- Links a small lead screw to the piston rod of a powder dosing tip.
- Datum: the screw's vertical axis and the middle of a size 7 guide block.
- Guide block: its face is 12 mm from the axis; M2 threads 2.5 mm deep, 12 mm apart across and 8 mm along.
- Above: a lead screw nut with an M8 x 1 thread, 6 mm long. The 3.5 mm screw and its ejector pin pass on down the axis.
- Below: a rod collet with an M6 thread, which reaches 8 mm above its shoulder.
- Motion: 10 mm up and 6 down, 10 mm/s. Fixed parts lie 48 mm above and 46 mm below the middle.
- Load: 20 N along the axis at most.
- The slider hangs on a weighing cell of 620 g, so keep it light.
- 40 needed yearly.

Everything lies on one axis, so a short length of square bar does the job: 6061, 18 x 18 x 36 mm, about 28 g on the 620 g cell. It is sawn, drilled and tapped in a jig, tumbled and anodised.

A 5 mm bore runs right through for the screw and its ejector pin. The top is tapped M8 x 1 for the nut, the bottom M6 for the collet.

Length keeps the threads away from the four cross holes for the M2 screws. Those holes end 5.2 mm from the middle; the drilling for the M8 thread stops 8.5 mm above it, and the M6 thread 8 mm below. Only the 5 mm bore passes between them, with 2.3 mm of wall. M2 x 20 screws cross the 18 mm bar and enter the guide block by 2 mm.

CAD program (build123d, mm):

```python
"""Piston slider. The screw's axis stands at x = -100, y = 0, and the middle of the guide block at z = -150; z points up, and the guide block lies toward +x."""

import math
from functools import cache
from typing import NamedTuple
from build123d import *

class Rail(NamedTuple):
    """A miniature profile rail and its block."""
    w: float
    h: float
    pitch: float
    screw: float
    sink: float
    top: float
    block_w: float
    block_l: float
    along: float
    across: float
    deep: float


RAIL7 = Rail(7, 4.8, 15, 2, 2.3, 8, 17, 22.5, 8, 12, 2.5)
TIP_X = -100
CHASSIS_X = -80
SLIDER_Z, SLIDER_HALF = -150, 18
COLLET_Z = SLIDER_Z - SLIDER_HALF
UP = (0, 0, 1)
DOWN = (0, 0, -1)
RIGHT = (1, 0, 0)


def aim(point, way, x_dir=None):
    """Frame at a point, with z along way."""
    return Plane(origin=point, z_dir=way, x_dir=x_dir).location


def grid(xs, ys, zs):
    return [(x, y, z) for x in xs for y in ys for z in zs]


def both(v, middle=0):
    return (middle - v, middle + v)


def spot(frame, point):
    return tuple((frame * Pos(*point)).position)


def heading(frame, way):
    return tuple(round(v, 6) for v in Vector(spot(frame, way)) - frame.position)


PITCH = {2: 0.4, 2.5: 0.45, 3: 0.5, 4: 0.7, 5: 0.8, 6: 1, 8: 1.25, 12: 1.75}
CLEAR = {2: 2.4, 2.5: 2.9, 2.9: 3.4, 3: 3.4, 4: 4.5, 5: 5.5, 6: 6.6}
COUNTERBORE = {2: 4.4, 2.9: 6.5, 3: 6.5, 4: 8, 5: 10, 6: 11}
CAP = "ISO4762"
SUNK = "ISO10642"


class Screws(NamedTuple):
    """Like screws that point one way; seats are the points under their heads."""
    kind: str
    d: float
    length: float
    way: tuple
    seats: list

    def at(self, frame):
        return self._replace(way=heading(frame, self.way), seats=[spot(frame, p) for p in self.seats])

    def inside(self, frame):
        return self.at(frame.inverse())

    def flipped(self, axis=0):
        turn = lambda p: tuple(-v if k == axis else v for k, v in enumerate(p))
        return self._replace(way=turn(self.way), seats=[turn(p) for p in self.seats])

    def places(self, frames):
        return [frame * aim(p, tuple(-v for v in self.way)) for frame in frames for p in self.seats]


SLIDER_SCREWS = Screws(CAP, 2, 20, RIGHT, grid([CHASSIS_X - RAIL7.top - 18], both(RAIL7.across / 2), both(RAIL7.along / 2, SLIDER_Z)))
ADD, CUT = Mode.ADD, Mode.SUBTRACT
STANDING = (Align.CENTER, Align.CENTER, Align.MIN)


def rounds(d, points, way, length, mode=ADD):
    """Cylinders that start at the points and run along way."""
    with Locations(*[aim(p, way) for p in points]):
        Cylinder(d / 2, length, align=STANDING, mode=mode)


def bore(d, points, way, depth):
    rounds(d, points, way, depth, CUT)


def level(z):
    return Plane.XY.offset(z)


def rect(x0, x1, y0, y1, r=0):
    return [(x0, y0, r), (x1, y0, r), (x1, y1, r), (x0, y1, r)]


def prism(plane, corners, depth, mode=ADD):
    """Extrudes a polygon; a corner's third number is its radius."""
    with BuildSketch(plane) as outline:
        Polygon(*[c[:2] for c in corners], align=None)
        for x, y, *radius in corners:
            if radius and radius[0]:
                fillet(outline.vertices().sort_by_distance((x, y, 0))[0], radius[0])
    extrude(outline.sketch, amount=depth, dir=plane.z_dir, mode=mode)


def clearance(screws, sink=0, reach=None):
    """Clearance holes for a set of screws, counterbored by sink, or countersunk."""
    bore(CLEAR[screws.d], screws.seats, screws.way, reach or screws.length)
    if sink:
        bore(COUNTERBORE[screws.d], screws.seats, tuple(-v for v in screws.way), sink)
    if screws.kind == SUNK:
        with Locations(*[aim(p, screws.way) for p in screws.seats]):
            Cone(1.12 * screws.d, screws.d / 2, 0.62 * screws.d, align=STANDING, mode=CUT)


def tap(d, points, way, depth, pitch=None):
    """Blind threads, with the tap drill's run-out under them."""
    pitch = pitch or PITCH[d]
    bore(d, points, way, depth)
    bore(d - pitch, points, way, depth + math.ceil(4 * pitch) / 2)


@cache
def make_piston_slider():
    face = CHASSIS_X - RAIL7.top
    with BuildPart() as slider:
        prism(level(SLIDER_Z - SLIDER_HALF), rect(face - 18, face, -9, 9, 0.5), 2 * SLIDER_HALF)
        bore(5, [(TIP_X, 0, COLLET_Z)], UP, 2 * SLIDER_HALF)
        bore(6, [(TIP_X, 0, COLLET_Z)], UP, 10)  # M6 for the collet
        tap(8, [(TIP_X, 0, SLIDER_Z + SLIDER_HALF)], DOWN, 7.5, pitch=1)
        clearance(SLIDER_SCREWS)
    return slider.part


result = make_piston_slider()
```
